Two wires of a drive motor leave the evacuated gear room of a window cleaning robot through a notch in its cover. This part closes the notch round them.

- Datum: middle of the notch's lower edge.
- Notch: 6 mm wide, 3 high and 3.6 long, open at the bottom.
- Below it runs a soft foam gasket, 2 mm thick, which stands 0.6 mm above the notch's lower edge until it is pressed down.
- Wires: two, 1.2 mm across, side by side 2 mm apart, 1.5 above the datum.
- Vacuum inside: 2,800 Pa.
- It goes on the wires before their connector is fitted, and the cover is then lowered over it.
- Damp, with some warmth from the motor.
- 120,000 a year, two in each robot.

Everything round the notch is rigid except the gasket, so the seal itself must give. It is a small block of pressed silicone, which stays springy in damp and warmth.

It measures 6.8 x 3.4 mm for a notch of 6 x 3, a squeeze of about 12% across. In height the soft gasket gives way before the silicone does. The extra 0.4 mm is drawn at the top, but in the closed notch it stands out below the edge. There the seal presses the gasket down by about 1 mm, half its thickness, where the cover presses it by 0.6. The holes come down with the seal, to 1.1 mm above the datum instead of 1.5; the wires are flexible and follow. The length is the notch's own 3.6 mm.

Two holes of 1.2 mm, the wires' own size, lie 2 mm apart. The wires thread through without force, and in the notch the squeeze from the sides closes the silicone on them. The seal does not enter the notch when the cover is merely lowered: it is 0.4 mm too wide on each side, and the foam under it yields. So the fitter first pushes it up into the notch by hand until it meets the top, where the squeeze from the sides holds it, and only then lowers the cover. Upper corners rounded by 0.2 would leave the top 6.4 mm wide, and it would catch on the notch's edges. The two upper edges are therefore bevelled by 0.5 mm: the top is 5.8 mm wide and enters with 0.1 to spare on each side. The bevels leave at most 2 x 0.5 x 0.5 / 2 = 0.25 mm² open in the notch's upper corners, or 0.5 mm² in the cover's two notches, which is little beside the 4.5 mm² of cooling holes that the cover has on purpose. The holes need no slit, because the connectors are fitted afterwards. The mould parts at one end, so no flash line crosses the sealing sides.

The model, in CadQuery:

```python
"""Lead seal."""

import cadquery as cq

SEAL_W, SEAL_H, SEAL_L, SEAL_SQUEEZE, SEAL_PITCH, WIRE_D = 6, 3, 3.6, 0.4, 2, 1.2  # the notch for the motor's leads


def make_lead_seal():
    """The motor's leads run along z, and up is +y; it is squeezed between the cover's notch and the gasket.

    The origin is midway along the seal and between the leads, as drawn 1.5 above the notch's lower edge.
    """
    return (
        cq.Workplane("XY")
        .box(SEAL_W + 2 * SEAL_SQUEEZE, SEAL_H + SEAL_SQUEEZE, SEAL_L)
        .translate((0, SEAL_SQUEEZE / 2, 0))
        .edges("|Z and <Y")
        .fillet(0.2)
        .edges("|Z and >Y")
        .chamfer(SEAL_SQUEEZE + 0.1)  # so that the top enters the notch when a hand pushes it up
        .faces(">Z")
        .workplane(origin=(0, 0, 0))
        .rarray(SEAL_PITCH, 1, 2, 1)
        .hole(WIRE_D)
    )


result = make_lead_seal()
```
